In a robot vacuum, an open-bottomed air duct is screwed down onto the flat chassis floor. The joint must not leak, or suction is lost.

Origin: the fan's axis, in plan.
- The duct's outer edge is a channel 42 mm wide along y = 0, with a half-round end of radius 21 mm about the origin. It leads to a box from x = −45.8 to −31 and y = −21.8 to 55.2. The box's corner is cut off from (−31, 35) to (−36, 55.2).
- The duct's walls are 2 mm thick, and their lower edges stand 1.3 mm above the floor once screwed down.
- Up to 5,000 Pa below the room's pressure inside; fine dust.
- The duct may come off for repair and go back.
- 100,000 a year.

A gap of 1.3 mm under thin moulded walls, which are never quite flat, suits soft closed-cell foam; open cells would let air through. A sheet of 2 mm is squeezed to 1.3 mm, by about a third: enough to follow the walls, and little enough for it to spring back after a repair.

The strip starts at the duct's outer edge and is 3.2 mm wide. The 2 mm wall therefore lands on it with 1.2 mm to spare on the inside, and none on the outside. If the gasket is laid 1 mm off, the wall on one side overhangs the strip's outer edge by 1 mm, but still presses on it with the other 1 mm, so the ring stays closed.

It is one closed ring round channel and box, so there are no joints to leak. A steel-rule die cuts it from sheet in one stroke. The flat outline needs no other feature.

The model, in build123d:

```python
"""Duct floor gasket. It lies on the floor at z = 0; x and y count from the robot's centre, so the fan's axis stands at FAN, (97, 90)."""

from build123d import *

DRAFT = 0.6
BIN = (-101.8, 48, 65.4, 148)
FAN = (97, 90)
DUCT_X = 51.2
DUCT_MOUTH_X = 66
DUCT_HALF = 21
OUTLET_Y = (BIN[2] + BIN[3]) / 2
OUTLET_SIZE = (70, 30)


def facing_up(wire):
    face = Face(wire)
    return face if face.normal_at().Z > 0 else -face


def outline(*corners):
    """A polygon; a third number rounds that corner."""
    wire = Wire.make_polygon([c[:2] for c in corners])
    face = facing_up(wire)
    for x, y, *radius in corners:
        if radius and radius[0] > 0:
            face = face.fillet_2d(radius[0], [face.vertices().sort_by_distance((x, y, 0))[0]])
    return face


def rect(x0, x1, y0, y1, r=0):
    return outline((x0, y0, r), (x1, y0, r), (x1, y1, r), (x0, y1, r))


def disc(x, y, r):
    return Face(Wire.make_circle(r, Plane((x, y, 0))))


def prism(sketch, z0, z1, draft=None, on=Plane.XY):
    """The sketch extruded from z0 to z1. It narrows on its way by the draft (widens, if negative); up to 3 mm it needs none."""
    draft = (DRAFT if abs(z1 - z0) > 3 else 0) if draft is None else draft
    solids = []
    for face in [f for s in (sketch if isinstance(sketch, list) else [sketch]) for f in s.faces()]:
        solid = Solid.extrude(face.moved(Pos(0, 0, z0)), (0, 0, z1 - z0))
        if draft:
            walls = [f for f in solid.faces() if abs(f.normal_at().Z) < 0.5]
            solid = solid.draft(walls, Plane((0, 0, z0), z_dir=(0, 0, z1 - z0)), draft)
        solids.append(solid.moved(on.location))
    return solids


def pad(*args, **kwargs):
    add(prism(*args, **kwargs))


def duct_mouth(grow=0):
    """The box behind the bin's outlet; it narrows toward the rear."""
    x0, half = DUCT_X - grow, OUTLET_SIZE[0] / 2 + 3.5 + grow
    x1 = DUCT_MOUTH_X + grow
    return outline((x0, OUTLET_Y - half), (x1, OUTLET_Y - half), (x1, 125), (x1 - 5, OUTLET_Y + half), (x0, OUTLET_Y + half))


def duct_run(grow=0):
    """From the mouth to under the fan."""
    r = DUCT_HALF + grow
    return disc(*FAN, r) + rect(60, FAN[0], FAN[1] - r, FAN[1] + r)


def duct_plan(grow=0):
    return duct_run(grow) + duct_mouth(grow)


plan = duct_plan() - duct_plan(-3.2)
thick = 2

with BuildPart() as seal:
    pad(plan, 0, thick, 0)

result = seal.part
```
